One plate locates the motor, gears, angle sensor and board of a small servo (50,000 a year). With x from the output axis and z up from its seat, it lies in a 38.7 x 18.1 mm recess centred at x 11.3, under a cover that it locates and that clamps it at z 1.6; 2 mm screws pass at x -6.4 and 29, y ±7.4. On the output axis a 5 mm bearing bore at z 2.7 to 5.7, on a 0.2 shim, takes 235 N sideways, and a sensor hangs below with a 2.5 mm shaft, a collar 4 across and 0.5 high, and screws at y ±6.4 through lugs 3.5 below its face; at x 10.2 a 6 mm bush stands under a wheel 14.2 across, its underside at z 1.4; at x 18.6 a motor hangs (5 mm pilot, M1.6 screws at y ±5.5), its pinion, 3.84 across, reaches z 2.65 and meshes with that wheel, and a 1.97 mm pin stands above, inside a gear hollow 6.5 across and open to z 5.8; the gear is 13.9 across, and its underside, at z 2.55, passes over the motor screws' heads; a board 15 wide has its top at z -12.3.

All these axes must agree, so one moulding carries them. The bearing's post is 4.99 mm outside and 2.8 inside, to pass the sensor's shaft. At its shoulder, 235 N x 1.7 mm gives 36 MPa, which calls for glass-filled nylon.

The plate is 1.6 mm thick, with a pad 14 mm across under the post. The wheel starts below the plate's top, so it runs in a nest 0.4 mm deep.

Motor and pin share an axis. A hood 6 mm across therefore covers the pinion, open toward the wheel, and its neck, 3.9 mm across, holds the pin inside the gear's hollow.

Two 1.6 mm dowels locate the cover. Two pillars reach down to the board, with shoulders for its top and fingers beside its edges. The screw holes open to the corners, where only 0.5 mm of wall would be left to fill.

The model, in CadQuery:

```python
"""Gear deck. Carries motor, potentiometer, board, both pins and the lower bearing. The case screws pass through it and clamp it between sleeve and top cover.
The origin lies under the middle of the case's base: the output axis is at x -11.3, and the deck's seat at z 15."""

from math import atan2, degrees, sqrt
import cadquery as cq


class Gear:
    def __init__(self, module, teeth, shift):
        self.module, self.teeth, self.shift = module, teeth, shift


class Bearing:
    def __init__(self, bore, outside, width, ring, z):
        self.bore, self.outside, self.width, self.ring, self.z = bore, outside, width, ring, z


LENGTH = 40.8
WIDTH = 20.2
SLEEVE_Z1 = 15.7
DRAFT = 0.6
LEAD_IN = 0.3
PLAY = 0.05
OUTPUT_X = -11.3
SCREW_X = 17.7
SCREW_Y = 7.4
SKIRT = 1.1
INNER_R = 1.5
PORT_MOUTH = 1.6
RECESS_DEPTH = 0.7
BREAK = 0.1
DECK_Z0 = SLEEVE_Z1 - RECESS_DEPTH
DECK_Z1, DECK_SCREW_HOLE, NEST_Z, WHEEL_ROOM = 16.6, 2.1, 16.2, 0.25  # the nest centres the first wheel until its pin is in
DOWELS = [(-5.5, 7.95), (17.5, 0)]
DOWEL_D = 1.6
DOWEL_H = 1.8
HOOD_BORE, HOOD_D, HOOD_CEILING, HOOD_ROOF, HOOD_MOUTH = 4.3, 6, 17.85, 0.8, 0.9
HOOD_NECK_D, HOOD_Z = 3.9, 20.6
POST_SHOULDER_D, POST_BORE = 6.8, 2.8
POST_PAD_D, POST_PAD_T = 14, 0.8  # spreads the post's load, and seats the potentiometer
POT_Z = DECK_Z0 - POST_PAD_T
MOTOR_SEAT_Z, MOTOR_SEAT_D = 16, 3.5
PILLAR_X, PILLAR_Y, PILLAR_SIZE = -6.2, 7.7, (2.2, 1.7)  # two pillars clock the board and set its height
FIRST_WHEEL = Gear(0.3, 46, -0.4)
SECOND_PINION, THIRD_WHEEL = Gear(0.3, 12, 0.4), Gear(0.3, 44, -0.4)
THIRD_PINION, OUTPUT_WHEEL = Gear(0.4, 13, 0.4), Gear(0.4, 38, -0.4)
CENTRE_X = OUTPUT_X + OUTPUT_WHEEL.module * (OUTPUT_WHEEL.teeth + THIRD_PINION.teeth) / 2
MOTOR_X = CENTRE_X + THIRD_WHEEL.module * (THIRD_WHEEL.teeth + SECOND_PINION.teeth) / 2  # the second pin stands over the motor
PIN_D = 1.97
PIN_PRESS = 0.02
BUSH_D = 6
BUSH_PRESS = 0.05
LOWER = Bearing(5, 11, 3, 0.9, 17.7)
RELIEF = 0.2
POST_SLIP = 0.01
OUTPUT_SHIM_T = 0.2
MOTOR_BOSS_D = 5
MOTOR_BOSS_H = 0.6
MOTOR_SCREW_Y = 5.5
MOTOR_SCREW_D = 1.6
POT_H = 4.5
POT_LUG_Y = 6.4
POT_LUG_D = 3.4
POT_LUG_T = 1
POT_COLLAR_D = 4
POT_COLLAR_H = 0.5
POT_SCREW_LENGTH = 5
POT_PILOT = 1.4
BOARD_Z = 1.9
BOARD_T = 0.8
BOARD_WIDTH = 15
BOARD_TOP = BOARD_Z + BOARD_T
SCREWS = [(sx * SCREW_X, sy * SCREW_Y) for sx in (-1, 1) for sy in (-1, 1)]


def turned(profile, x=0, y=0):
    """The solid that an outline of (diameter, z) points sweeps about the vertical axis through x, y."""
    points = [(d / 2, z) for d, z in profile]
    return cq.Workplane("XZ").polyline(points).close().revolve(360, (0, 0, 0), (0, 1, 0)).translate((x, y, 0))


def hood_room():
    """Pilot for the motor's boss, and the room of its pinion."""
    pilot, step = MOTOR_BOSS_D + PLAY, DECK_Z0 + MOTOR_BOSS_H + PLAY
    return turned([(0, DECK_Z0), (pilot + LEAD_IN, DECK_Z0), (pilot, DECK_Z0 + LEAD_IN), (pilot, step), (HOOD_BORE + 0.1, step), (HOOD_BORE, HOOD_CEILING), (0, HOOD_CEILING)], MOTOR_X)


def tip_d(gear):
    return gear.module * (gear.teeth + 2 + 2 * gear.shift)


size = (LENGTH - 2 * (SKIRT + PLAY), WIDTH - 2 * (SKIRT + PLAY))
post, post_top, lug_z = LOWER.bore - POST_SLIP, LOWER.z + LOWER.width - RELIEF, POT_Z - POT_H + POT_LUG_T
shoulder_z, nest_r = LOWER.z - OUTPUT_SHIM_T, tip_d(FIRST_WHEEL) / 2 + WHEEL_ROOM
deck = (
    cq.Workplane("XY", origin=(0, 0, DECK_Z0))
    .rect(*size)
    .extrude(DECK_Z1 - DECK_Z0)
    .edges("|Z")
    .fillet(INNER_R)
    .faces(">Z")
    .edges()
    .chamfer(BREAK)
)

# The screws' holes open to the corners, where the wall would be too thin to fill
port = (
    cq.Workplane("XY", origin=(0, 0, DECK_Z0))
    .circle(DECK_SCREW_HOLE / 2)
    .extrude(DECK_Z1 - DECK_Z0)
    .union(
        cq.Workplane("XY", origin=(0, 0, DECK_Z0))
        .box(DECK_SCREW_HOLE, PORT_MOUTH, DECK_Z1 - DECK_Z0, centered=(False, True, False))
    )
)
for x, y in SCREWS:
    angle = degrees(atan2(y / SCREW_Y, x / SCREW_X))
    deck = deck.cut(port.rotate((0, 0, 0), (0, 0, 1), angle).translate((x, y, 0)))

top = DECK_Z1 + DOWEL_H
for x, y in DOWELS:
    deck = deck.union(turned([(0, DECK_Z1 - BREAK), (DOWEL_D, DECK_Z1 - BREAK), (DOWEL_D, top - LEAD_IN), (DOWEL_D - 2 * LEAD_IN, top), (0, top)], x, y))

# Nest of the first wheel, and in it the seat of the centre bush
socket = BUSH_D - BUSH_PRESS
deck = deck.cut(turned([(0, DECK_Z0), (socket + 2 * BREAK, DECK_Z0), (socket, DECK_Z0 + BREAK), (socket, NEST_Z), (2 * nest_r, NEST_Z), (2 * nest_r + BREAK, DECK_Z1), (0, DECK_Z1)], CENTRE_X))

# Hood over the motor pinion, open toward the first wheel; the second pin is pressed into its neck
half_mouth = sqrt((HOOD_D / 2) ** 2 - HOOD_MOUTH**2)
hood = (
    cq.Workplane("XY", origin=(MOTOR_X, 0, DECK_Z1))
    .moveTo(-HOOD_MOUTH, -half_mouth)
    .threePointArc((HOOD_D / 2, 0), (-HOOD_MOUTH, half_mouth))
    .close()
    .extrude(HOOD_CEILING + HOOD_ROOF - DECK_Z1, taper=DRAFT)
)
socket = PIN_D - PIN_PRESS
neck = turned([(0, HOOD_CEILING), (HOOD_NECK_D, HOOD_CEILING), (HOOD_NECK_D - PLAY, HOOD_Z), (socket + LEAD_IN, HOOD_Z), (socket, HOOD_Z - LEAD_IN),
               (socket, HOOD_CEILING + HOOD_ROOF), (0, HOOD_CEILING + HOOD_ROOF)], MOTOR_X)
deck = deck.union(hood).union(neck).cut(hood_room())

# Hollow post for the lower bearing, on its pad; its shoulder has a flat toward the first wheel
flat = CENTRE_X - nest_r - PLAY - OUTPUT_X
half_flat = sqrt((POST_SHOULDER_D / 2) ** 2 - flat**2)
shoulder = (
    cq.Workplane("XY", origin=(OUTPUT_X, 0, DECK_Z1))
    .moveTo(flat, half_flat)
    .threePointArc((-POST_SHOULDER_D / 2, 0), (flat, -half_flat))
    .close()
    .extrude(shoulder_z - DECK_Z1)
)
deck = (
    deck.union(shoulder)
    .union(turned([(0, POT_Z), (POST_PAD_D - POST_PAD_T, POT_Z), (POST_PAD_D, DECK_Z0), (0, DECK_Z0)], OUTPUT_X))
    .union(turned([(0, shoulder_z), (post, shoulder_z), (post, post_top - LEAD_IN), (post - LEAD_IN, post_top), (0, post_top)], OUTPUT_X))
    .cut(turned([(0, POT_Z), (POT_COLLAR_D + PLAY, POT_Z), (POT_COLLAR_D + PLAY, POT_Z + POT_COLLAR_H + PLAY), (POST_BORE + 0.1, POT_Z + POT_COLLAR_H + LEAD_IN),
                 (POST_BORE, post_top), (0, post_top)], OUTPUT_X))
)

# Two bosses for the potentiometer's screws
pilot_z = lug_z - POT_LUG_T + POT_SCREW_LENGTH + 0.6
for y in (-POT_LUG_Y, POT_LUG_Y):
    deck = deck.union(turned([(0, lug_z), (POT_LUG_D, lug_z), (POT_LUG_D + 0.1, DECK_Z0), (0, DECK_Z0)], OUTPUT_X, y))
    deck = deck.cut(turned([(0, lug_z), (POT_PILOT + LEAD_IN, lug_z), (POT_PILOT, lug_z + LEAD_IN), (POT_PILOT - PLAY, pilot_z), (0, pilot_z)], OUTPUT_X, y))

# Two pillars, whose fingers take the board's edges between them and whose shoulders it is soldered against
for y in (-PILLAR_Y, PILLAR_Y):
    pillar = (
        cq.Workplane("XY", origin=(PILLAR_X, y, DECK_Z0))
        .workplane(invert=True)
        .rect(*PILLAR_SIZE)
        .extrude(DECK_Z0 - (BOARD_Z - LEAD_IN), taper=DRAFT)
    )
    deck = deck.union(pillar)
y = BOARD_WIDTH / 2 + PLAY
side = [(y, BOARD_TOP), (y, BOARD_Z + LEAD_IN), (y + LEAD_IN, BOARD_Z - LEAD_IN)]
board_room = (
    cq.Workplane("YZ", origin=(PILLAR_X, 0, 0))
    .polyline(side + [(-u, z) for u, z in reversed(side)])
    .close()
    .extrude(PILLAR_SIZE[0], both=True)
)
deck = deck.cut(board_room)

# Sunk seats for the motor screws
hole = MOTOR_SCREW_D + 2 * BREAK
for y in (-MOTOR_SCREW_Y, MOTOR_SCREW_Y):
    deck = deck.cut(turned([(0, DECK_Z0), (hole, DECK_Z0), (hole, MOTOR_SEAT_Z), (MOTOR_SEAT_D, MOTOR_SEAT_Z), (MOTOR_SEAT_D + BREAK, DECK_Z1), (0, DECK_Z1)], MOTOR_X, y))

result = deck
```
